Front end of a 32 mm bore air cylinder, 10 bar. Datum: outer face (z = 0) and bore axis.

- Barrel: 32 H8 bore, starting at z = 14; O-ring 29 x 1.5. Outside it is 50 mm square, with two slots for proximity switches, 9 mm apart, on each of the three sides without ports; they run on through the cap.
- 12 mm piston rod, in a bought bush 12 x 18 x 12 from z = 5. Ahead of it a rod seal fills a 17 mm seat from z = 1, with its wiper in a 14.5 mm opening; it can only enter from behind.
- Two 6 mm guide rods on one diagonal of a 32 mm square, in bushes 6 x 10 x 10.
- Two M10x1 screws on the other diagonal, heads 15 x 6.8 mm, sunk below the face.
- Buffer ring 25.5 x 18.6 x 5 mm from z = 13.5, with lugs 1 mm high reaching 13.9 mm radius. It brings 3 kN.
- G1/8 port at z = 7.5, seat 26.3 mm from the axis, 13 mm sealing ring; air must reach the piston.
- 5,000 a year.

The rod must run true to the bore. Spigot, buffer well and the seats of seal and bush are therefore turned in one chucking, on a slice of solid 6061 profile. The rest is milled, and the cap is anodised.

The centre is one stepped bore, open to the rear: 14.5, 17, then 18 mm. The seal goes in first and the bush closes its seat. A 45 degree cone between the last two steps guides the seal and stops the bush by its chamfer.

The bush blocks a straight air drilling. The port hole ends with its tip 1.7 mm short of the bush's seat, and a curved slot, 2.5 mm wide and 7 mm deep from the spigot's face, joins it to the well beside the buffer.

The well is 27 mm wide, with a 28 mm undercut for the lugs. The screw seats are 15.8 mm wide and would leave only 0.9 mm of metal at the corner, so they open through it.

CAD program (build123d, mm):

```python
"""Front cap. Carries the rod seal and all three bushes."""

import math
from build123d import *

BORE = 32
CAP_LENGTH = 14
CORNER_PITCH = 32  # the square of M10x1 screws and guide rods
CORNER = CORNER_PITCH / 2
GUIDE_CORNERS = [(CORNER, CORNER), (-CORNER, -CORNER)]
SCREW_CORNERS = [(-CORNER, CORNER), (CORNER, -CORNER)]
RUNNING_PLAY = 0.04  # comes off the rods and spigots
EDGE_BREAK = 0.3
LEAD_IN = 0.5
CAP_SIDE = 49.6
PAD_HEIGHT = 1.5
PAD_STOCK = 0.3  # on the solid profile, faced off to seat the fittings
PAD_TOP = 18
PAD_ROOT = 19.5
SLOT_PITCH = 9  # slots for 8-series proximity switches
SLOT_MOUTH = 5.4
SLOT_WIDTH = 6.5
SLOT_FLOOR = 20  # from the axis
SLOT_SHOULDER = 23.2
SLOT_LIP = 23.9
PROFILE_RADIUS = 0.4
G_EIGHTH = (9.728, 0.907, 8.8)  # ISO 228 G1/8
DRILL_POINT = 140  # degrees
TAP_LEAD = 3  # pitches at a tap's tip that cut no full thread
SEAT_D = 15.8
SEAT_DEPTH = 7
SEAT_RIM = 0.2  # chamfer
SEAT_LIP = 12.5  # from the axis; beyond it the thin corner is cut away
COLLAR_CLEARANCE = 10.5
SPIGOT_D = BORE - RUNNING_PLAY
SPIGOT_LENGTH = 3
CAP_OVERALL = CAP_LENGTH + SPIGOT_LENGTH
ORING_GROOVE_D, ORING_GROOVE_WIDTH = 29.6, 2  # at the spigot's root; 20% squeeze
WELL_D, WELL_DEPTH = 27, 3.5  # takes the buffer, with room for it to bulge
WELL_FLOOR = CAP_OVERALL - WELL_DEPTH
CATCH_D, CATCH_WIDTH = 28, 1.1  # undercut at the well's floor, for the buffer's lugs
PORT_FACE = CAP_SIDE / 2 + PAD_HEIGHT
PORT_FROM_END = 7.5  # a G1/8 fitting's 13 mm sealing ring lies wholly on the cap's faced pad
PORT_MOUTH = 0.15  # chamfer
PORT_THREAD = 8  # of full ISO 228 thread
PORT_TAPPED = PORT_THREAD + TAP_LEAD * G_EIGHTH[1]
PORT_DRILLED = 14
WIPER_OPENING = 14.5
SEAL_GROOVE_D = 17
SEAL_GROOVE_START, SEAL_GROOVE_END = 1, 5  # the rod bush closes it
AIRWAY_RADIUS, AIRWAY_WIDTH, AIRWAY_ARC = 12.65, 2.5, 30  # a curved slot from the port into the well, beside the buffer
AIRWAY_DEPTH = 7  # from the spigot's face
GUIDE_CLEARANCE = 7
ROD_BUSH_D = 18
ROD_BUSH_EDGE = 0.4
GUIDE_BUSH_D, GUIDE_BUSH_LENGTH = 10, 10  # ISO 2795
BUSH_STOP = SEAL_GROOVE_END + ROD_BUSH_EDGE  # a 45 degree cone leads the seal in, and stops the bush by its chamfer
BUSH_STOP_START = BUSH_STOP - (ROD_BUSH_D - SEAL_GROOVE_D) / 2


def tan(degrees):
    return math.tan(math.radians(degrees))


def point_length(d):
    """How far a drill's point runs beyond the full diameter."""
    return d / 2 / tan(DRILL_POINT / 2)


def profile_corners(side, pad):
    """The outline of an extrusion as (x, y, radius): slots on three sides, the port pad on the fourth."""
    half = side / 2
    flank = [(SLOT_MOUTH / 2, half), (SLOT_MOUTH / 2, SLOT_LIP), (SLOT_WIDTH / 2, SLOT_SHOULDER), (SLOT_WIDTH / 2, SLOT_FLOOR)]
    slot = flank + [(-u, v) for u, v in reversed(flank)]
    slotted = [(middle + u, v) for middle in (SLOT_PITCH / 2, -SLOT_PITCH / 2) for u, v in slot]
    padded = [(PAD_ROOT / 2, half), (PAD_TOP / 2, half + pad), (-PAD_TOP / 2, half + pad), (-PAD_ROOT / 2, half)]
    corners = []
    for (c, s), face in (((1, 0), slotted), ((0, 1), padded), ((-1, 0), slotted), ((0, -1), slotted)):
        points = [(half, half, half - CORNER)] + [(u, v, PROFILE_RADIUS) for u, v in face]
        corners += [(u * c - v * s, u * s + v * c, radius) for u, v, radius in points]
    return corners


def profile(side, pad):
    corners = profile_corners(side, pad)
    with BuildSketch() as section:
        with BuildLine():
            FilletPolyline([(x, y) for x, y, _ in corners], radius=[r for _, _, r in corners], close=True)
        make_face()
    return section.sketch


def solid_profile():
    return profile(CAP_SIDE, PAD_HEIGHT + PAD_STOCK)


def turned(points):
    """A solid of revolution about Z from its half section, given as (radius, z)."""
    with BuildPart(mode=Mode.PRIVATE) as solid:
        with BuildSketch(Plane.XZ):
            with BuildLine():
                Polyline(points, close=True)
            make_face()
        revolve(axis=Axis.Z)
    return solid.part


def hole(steps, mouth=0.0, point=False):
    """The room of a stepped hole that runs from z = 0 along +Z; steps are (diameter, depth)."""
    first = steps[0][0] / 2
    points, z = [(0, 0)] + [(first + mouth, 0)] * bool(mouth), mouth
    for d, depth in steps:
        points += [(d / 2, z), (d / 2, depth)]
        z = depth
    return turned(points + [(0, z + point * point_length(steps[-1][0]))])


def from_front(spots=((0, 0),), z=0):
    return [Location((x, y, z)) for x, y in spots]


def from_behind(z, spots=((0, 0),)):
    return [Location((x, y, z), (180, 0, 0)) for x, y in spots]


def from_pad():
    return Location((-PORT_FACE, 0, PORT_FROM_END), (0, 90, 0))


def cap_blank(corners):
    """The cap before its stepped bore, guide bush seats and curved air slot: spigot, O-ring groove, buffer's well, port, and the M10x1 screws' seats. z = 0 is the outer face."""
    spigot, floor, groove_end = SPIGOT_D / 2, ORING_GROOVE_D / 2, CAP_LENGTH + ORING_GROOVE_WIDTH
    with BuildPart() as cap:
        extrude(solid_profile(), amount=CAP_LENGTH)
        split(bisect_by=Plane.YZ.offset(-PORT_FACE), keep=Keep.TOP)
        add(turned([(0, CAP_LENGTH), (floor, CAP_LENGTH), (floor, groove_end), (spigot, groove_end),
                    (spigot, CAP_OVERALL - EDGE_BREAK), (spigot - EDGE_BREAK, CAP_OVERALL), (0, CAP_OVERALL)]))
        well = hole([(WELL_D, WELL_DEPTH - CATCH_WIDTH), (CATCH_D, WELL_DEPTH)], LEAD_IN)
        with Locations(*from_behind(CAP_OVERALL)):
            add(well, mode=Mode.SUBTRACT)
        with BuildSketch():  # each seat opens through its corner
            for x, y in corners:
                with Locations((x, y)):
                    Circle(SEAT_D / 2)
                with Locations((math.copysign(SEAT_LIP + SEAT_D / 2, x), math.copysign(SEAT_LIP + SEAT_D / 2, y))):
                    Rectangle(SEAT_D, SEAT_D)
        extrude(amount=SEAT_DEPTH, mode=Mode.SUBTRACT)
        outer_face = cap.faces().sort_by(Axis.Z)[0]
        chamfer([edge for edge in outer_face.edges() if any(math.dist(tuple(edge @ 0.5)[:2], corner) < SEAT_D / 2 + 1 for corner in corners)], SEAT_RIM)
        screw_hole = hole([(COLLAR_CLEARANCE, CAP_LENGTH - SEAT_DEPTH)], EDGE_BREAK)
        with Locations(*from_front(corners, SEAT_DEPTH)):
            add(screw_hole, mode=Mode.SUBTRACT)
        port = hole([(G_EIGHTH[0], PORT_TAPPED), (G_EIGHTH[2], PORT_DRILLED)], PORT_MOUTH, point=True)
        with Locations(from_pad()):
            add(port, mode=Mode.SUBTRACT)
    return cap.part


opening, groove, seat = WIPER_OPENING / 2, SEAL_GROOVE_D / 2, ROD_BUSH_D / 2
with BuildPart() as cap:
    add(cap_blank(SCREW_CORNERS))
    add(turned([(0, 0), (opening + EDGE_BREAK, 0), (opening, EDGE_BREAK), (opening, SEAL_GROOVE_START),  # wiper
                (groove, SEAL_GROOVE_START), (groove, BUSH_STOP_START),  # seal's seat
                (seat, BUSH_STOP), (seat, WELL_FLOOR - EDGE_BREAK),  # bush's seat, H7
                (seat + EDGE_BREAK, WELL_FLOOR), (0, WELL_FLOOR)]), mode=Mode.SUBTRACT)
    bush_seat = hole([(GUIDE_BUSH_D, GUIDE_BUSH_LENGTH), (GUIDE_CLEARANCE, CAP_LENGTH)], EDGE_BREAK)
    with Locations(*GUIDE_CORNERS):
        add(bush_seat, mode=Mode.SUBTRACT)
    with BuildSketch(Plane.XY.offset(CAP_OVERALL)):
        SlotArc(Edge.make_circle(AIRWAY_RADIUS, start_angle=180 - AIRWAY_ARC / 2, end_angle=180 + AIRWAY_ARC / 2), AIRWAY_WIDTH)
    extrude(amount=-AIRWAY_DEPTH, mode=Mode.SUBTRACT)

result = cap.part
```
